An outrigger leg hangs on a bracket that swings about an upright kingpin, and two of these parts, one each side, join the bracket's pieces. Take the kingpin axis and the lower jaw's inner face as datum. The jaws are 25 mm plates, 134 mm wide, with inner faces at 0 and 170 mm up, reaching 110 mm outward. Fixed ears fill the space between them from 4 to 155 mm up and must pass freely. They are rounded to 90 mm about the kingpin, but when the leg is folded the straight edge of their neck lies 70 mm out, beside one cheek, and flares to 73 mm where the rib ends, 117 mm off centre. A cross plate stands 93 to 108 mm out. The leg's 40 mm hip pin lies 200 mm out and 22 mm up, and its cylinder's 40 mm pin 42 mm out and 262 mm up. Each pin brings up to 250 kN, shared by the two sides. A 25 mm rib will follow the inner edge outside. The crane works outdoors; 1,600 are needed yearly.

Half of 250 kN reaches each cheek. In 25 mm plate a 40 mm pin then bears with 125,000 / (40 × 25) = 125 MPa, which S355 takes without a bush, since the pins stand still here.

The shape is a C. Its throat reaches 75 mm out from the kingpin. The cheek starts 67 mm off centre, where the ears' 90 mm round has shrunk to 60 mm, so 15 mm stays clear outward of the round. With the leg folded it is tighter: the neck's edge, 70 mm out, leaves 5 mm, and only 1.4 mm where the throat's corners round in past the lower ear's bottom edge and the upper ear's top edge. That is too little between weldments, and the rib, on the same edge, would strike the neck's flare there by about 1 mm, so as drawn the leg can't fold fully. The throat's edge must move 6 mm outward, to 81 mm, in cheek and rib alike, which leaves 3 mm at the tightest. The cheek's 50 mm outer round must move out with it, so that the plate keeps its width. The throat's corners are rounded, 28 mm above and 12 mm below, because the load turns there.

The outer edge runs round the hip pin at 48 mm radius and round the cylinder pin at 44 mm. Between them I let the neck bulge to a 50 mm round, which leaves about 90 mm of plate at its narrowest, across the throat's upper corner. Strain gauges should confirm this neck. The cheek laps each jaw's outer face by at least 6 mm, as a ledge for the weld. All of this is one flat laser-cut profile, except the pin holes: a laser leaves them too rough and tapered in 25 mm plate, so they are cut at 37 mm and bored to 40 H8 in line through both cheeks after welding.

The part in build123d (millimetres):

```python
"""Bracket cheek, drawn flat: x runs outward from the kingpin's axis, and y up from the ground, 493 below the lower jaw's inner face."""

import math
from build123d import *

LEG_PIN = 40  # hip and leg cylinder: 250 kN at most, 100 MPa in double shear
HIP = (200, 515)
LEG_CYL_FOOT = (42, 755)
BRACKET_T = 25
JAW_Z = (493, 663)
JAW_T = 25
THROAT = 75
THROAT_R = (12, 28)
BRACKET_NECK = (94, 688, 50)  # fuller than a straight edge, for 220 MPa along it
CUT = Mode.SUBTRACT


def polar(r, degrees, about=(0, 0)):
    return about[0] + r * math.cos(math.radians(degrees)), about[1] + r * math.sin(math.radians(degrees))


def closed_face(corners):
    """A face from corners (start, middle of its arc or None, end), with straight lines between them."""
    edges = []
    for (start, middle, end), following in zip(corners, corners[1:] + corners[:1]):
        if middle is not None:
            edges.append(Edge.make_three_point_arc(start, middle, end))
        if (following[0] - end).length > 1e-6:
            edges.append(Edge.make_line(end, following[0]))
    face = Face(Wire(edges))
    return face if face.normal_at().Z > 0 else -face


def lobed(circles):
    """The outline of a belt laid anticlockwise round (x, y, r); r = 0 is a corner, and a negative r a hollow."""
    ways = [math.degrees(math.atan2(b[1] - a[1], b[0] - a[0]) - math.asin((b[2] - a[2]) / math.dist(a[:2], b[:2]))) for a, b in zip(circles, circles[1:] + circles[:1])]
    corners = []
    for (x, y, r), coming, going in zip(circles, ways[-1:] + ways[:-1], ways):
        turn = (going - coming) % 360 if r > 0 else -((coming - going) % 360)
        start, middle, end = (Vector(*polar(r, coming - 90 + turn * f, (x, y))) for f in (0, 0.5, 1))
        corners.append((start, middle if r else None, end))
    return closed_face(corners)


def holes(d, *points):
    """Round holes in the open sketch."""
    with Locations(*points):
        Circle(d / 2, mode=CUT)


(low, high), (lower, upper) = JAW_Z, THROAT_R
with BuildPart() as cheek:
    with BuildSketch():
        add(lobed([(-55, low, 0), (-55, low - JAW_T - 6, 0), (125, low - JAW_T + 14, 20), (*HIP, 48), BRACKET_NECK, (*LEG_CYL_FOOT, 44), (-55, high + JAW_T + 6, 0), (-55, high, 0),
                   (THROAT - upper, high - upper, -upper), (THROAT - lower, low + lower, -lower)]))
        holes(LEG_PIN, HIP, LEG_CYL_FOOT)
    extrude(amount=BRACKET_T)

result = cheek.part
```
